- Shields a mower deck's 4 mm steel top at the spot where an outer blade flings its stones.
- The blade's tip runs on a 210 mm radius at 87 m/s, 76 mm below the deck's underside.
- The spot to cover lies 63 mm ahead of the spindle and 201 mm outboard of it, and is about 60 mm across.
- The deck's side skirt has its inner face 241 mm outboard of the spindle.
- It must be replaceable on site, once worn, with hand tools.
- There is one on each side of the deck, ideally the same piece: 200 a year.
- Wet grass, grit and stones.

Stones at 87 m/s would soon wear and dent a mild steel deck, so the target gets a sacrificial plate of 450 HB steel. It covers only the spot that is hit: 66 × 70 mm, 3 mm thick, which still leaves 5 mm to the side skirt.

Three 6.6 mm holes take M6 bolts through the deck, so a worn plate comes off with two spanners. Three points hold it flat and keep it from turning. They lie at least 16 mm from the edges.

The holes are symmetrical about the plate's crosswise middle line, so half a turn makes the right plate a left one. Hard plate is awkward to drill, but the laser cuts outline and holes together. The corners have a 6 mm radius. Paint is enough, as stones will strip any finish.

The model, in FreeCAD:

```python
"""Wear plate. Bolted under the deck's top, where the outer blade throws its stones.

Drawn as the right one: x runs to the rear from the plate's middle, y outboard from the mower's middle line,
and z = 0 is the deck's underside. The spindle's axis is at x = 63, y = 400."""

import FreeCAD as App
import Part
from FreeCAD import Vector

CLEAR = {3: 3.4, 4: 4.5, 5: 5.5, 6: 6.6, 8: 9, 10: 11, 12: 13.5, 20: 22}  # clearance holes, ISO 273
WEAR_X, WEAR_Y, WEAR_T, WEAR_BOLTS = (-548, -482), (566, 636), 3, ((-515, 585), (-530, 620), (-500, 620))


def pierce(shape, diameter, wall, *places):
    """Holes through a wall, on either face of which the places lie."""
    height = 2 * wall + 1
    return shape.cut([Part.makeCylinder(diameter / 2, height, Vector(x, y, -height / 2)) for x, y in places])


def block(x, y, z, radius):
    """A block between the bounds x, y and z, with rounded upright edges."""
    box = Part.makeBox(x[1] - x[0], y[1] - y[0], z[1] - z[0], Vector(x[0], y[0], z[0]))
    upright = [e for e in box.Edges if abs(e.tangentAt(e.FirstParameter).z) > 0.9]
    return box.makeFillet(radius, upright)


plate = block([x - WEAR_BOLTS[0][0] for x in WEAR_X], WEAR_Y, (-WEAR_T, 0), 6)
plate = pierce(plate, CLEAR[6], WEAR_T, *[(x - WEAR_BOLTS[0][0], y) for x, y in WEAR_BOLTS])

result = plate
Part.show(result)
```
